Wear in the handle pivots decides how long a toggle clamp lasts. This bearing sleeve goes into a folded steel channel at each of them.
- The channel has two cheeks, each 3 mm thick, with outer faces 12.4 mm apart. Their holes may be up to 10 mm across.
- The sleeve must be fast in the cheeks and must not stand out beyond them.
- A pin with a ground journal of 5.97 mm runs through it.
- Load: 3.7 kN at worst, with the pin rocking through part of a turn.
- 300,000 strokes, with grease at assembly and a drop of oil in service.
- 40,000 a year.

If the pin ran in the cheeks alone, it would bear on 2 × 3 mm of soft strip: 3.7 kN over 36 mm² is 103 MPa. A sleeve running right through, 12.4 mm long, halves that to about 50 MPa and puts a hard surface against the pin.

I cold form it from 16MnCr5 and case harden it. The outside is 8 mm, which leaves a 1 mm wall and takes less from the cheeks than a 10 mm hole would. Straight serrations, 8.05 mm over the crests, grip the holes.

Pressing in can close or tilt the bore, so it is honed to 6.00 mm afterwards, in place. That leaves 0.03 mm of running play. Chamfers of 0.2 mm at both ends, inside and out, lead the sleeve into the cheeks and the pin into the sleeve. Whether it lasts the 300,000 strokes is still to be tested.

CAD program (CadQuery, mm):

```python
"""Long bush."""

import cadquery as cq

T = 3  # cold-rolled strip, within 0.08
PLAY = 0.2  # each side of a piece that moves in the channel
GAP = 2 * (T + PLAY)  # between the channel's cheeks
CHEEK = GAP / 2 + T  # their outer faces
PIVOT_D = 6
BUSH_D, BUSH_CHAMFER = 8, 0.2
BUSH_PROUD = 0.05
length = 2 * CHEEK

result = (
    cq.Workplane("XY")
    .cylinder(length, (BUSH_D + BUSH_PROUD) / 2)  # serrated, and drawn plain at the crests
    .faces(">Z")
    .workplane()
    .hole(PIVOT_D)
    .edges("%CIRCLE")
    .chamfer(BUSH_CHAMFER)
)
```
